- Outer wall of a shallow drum in which a spiral spring band carries a cable and a hose to a turning gripper. As the tool turns, the band opens outward and lies against this wall.
- Heights are from the tool face, up positive; everything is centred on the tool axis.
- Joined for good to two steel discs of 296 mm: a floor from −16 to −14 and a deck from 14.5 to 16.
- The band is 1 mm thick and stands on the deck, up to 30. Cable and hose, 6 mm each, are taped one above the other to its inside.
- A lid of 288 mm hangs above it and does not turn; its underside is at 31. The band must not slip out between lid and wall.
- A fixed arm crosses overhead at 41.
- Light pressure from the band only. Splashes.
- 400 a year.

The critical place is the gap under the lid. The wall rises to 32, one millimetre past the lid's underside, so the band finds no straight way out sideways. Between the turning wall and the still lid 4 mm remain, and 9 mm remain below the arm. A band that lies against the wall stands right under that 4 mm slot, but with its lines it is 1 + 6 = 7 mm thick, so they catch under the lid before it can climb out.

Downward it ends at −18, 2 mm below the floor, which leaves an inside corner for the weld. That makes the wall 50 mm high.

The inside diameter is 296 mm, to take both discs; with 2 mm of steel the outside is 300. The band presses lightly, so the thickness is chosen for welding without burning through.

A laser-cut strip, about π × 298 = 936 mm long, is rolled and seam welded. Spinning or drawing would need a tool for a plain ring. S235 matches the discs, and the finished drum is zinc plated.

The model, in CadQuery:

```python
"""Drum wall. Here z = 0 is its lower edge, 18 mm below the tool face."""

import cadquery as cq

THIN = 2
DRUM_D = 300
DRUM_H = 50

result = (
    cq.Workplane("XY")
    .circle(DRUM_D / 2)
    .circle(DRUM_D / 2 - THIN)
    .extrude(DRUM_H)
)
```
